Thirty shafts a year are needed to drive both sides of a trolley together, so that it does not skew. Measured from the trolley's middle, three bearings of 25 mm bore stand at -740, 115 and 740 mm. A gear motor's hollow shaft, 25 mm bore with an 8 mm key, covers 0.5 to 72 mm. At each end a pinion of 63 mm pitch diameter has its teeth centred at 795 mm; with its hub it covers 764 to 804 mm and takes an 8 mm key. The inner faces of the guide blocks stand at 845 mm. The motor peaks at 50 N m, and at worst one pinion takes it all, with a tooth force of 1.67 kN.

Everything on this shaft has a 25 mm bore, so it can be one plain diameter. C45 bright bar, bought ground to h7 for the hubs' H7 bores, is already to size: saw it to 1,608 mm, flush with the pinions' outer faces, mill three keyways and oil it. Set screws in the bearings and hubs hold it endways, so no shoulders are needed.

The keyways are 4 mm deep: 40 long under the motor, centred at 30 mm, and 32 long under each pinion.

- **Bending:** 1.67 kN acts 55 mm outside the end bearing, giving 92 N m and 60 MPa.
- **Torsion:** 50 N m on the 21 mm left under a keyway gives 27 MPa.
- **Skew:** the motor sits almost in the middle, so the two sides twist nearly alike. With 25 N m each, they differ by under 0.02 mm at the racks.

The part in FreeCAD (millimetres):

```python
"""Pinion shaft."""

import FreeCAD as App
import Part
from FreeCAD import Vector

X = Vector(1, 0, 0)
KEYS = {25: (8, 7, 4), 40: (12, 8, 5)}  # DIN 6885 by shaft: width, height, depth in the shaft
BEAM = (120, 180, 4)
BEAM_X = 880
BEAM_IN = BEAM_X - BEAM[0] / 2
RACK_SEAT = (10, 50)
PINION_W = 18
RACK = (30, 30)
PINION_D = 25
PINION_X, PINION_KEY = BEAM_IN - RACK_SEAT[0] - RACK[0] / 2, (-11, 32)
CASE_W = 60
GEAR_KEY_L = 40


def both(size):
    return (-size, size)


def keyway(d, x, length):
    wide, _, deep = KEYS[d]
    r = wide / 2
    s = length / 2 - r
    z = d / 2 - deep
    slot = Part.Wire([
        Part.LineSegment(Vector(x - s, -r, z), Vector(x + s, -r, z)).toShape(),
        Part.Arc(Vector(x + s, -r, z), Vector(x + s + r, 0, z), Vector(x + s, r, z)).toShape(),
        Part.LineSegment(Vector(x + s, r, z), Vector(x - s, r, z)).toShape(),
        Part.Arc(Vector(x - s, r, z), Vector(x - s - r, 0, z), Vector(x - s, -r, z)).toShape(),
    ])
    return Part.Face(slot).extrude(Vector(0, 0, 2 * deep))


PINION_KEYWAYS = [(CASE_W / 2, GEAR_KEY_L), *[(x, PINION_KEY[1]) for x in both(PINION_X + PINION_KEY[0])]]
d = PINION_D
half = PINION_X + PINION_W / 2
keys = PINION_KEYWAYS

part = Part.makeCylinder(d / 2, 2 * half, Vector(-half, 0, 0), X)
for x, length in keys:
    part = part.cut(keyway(d, x, length))

result = part
Part.show(result)
```
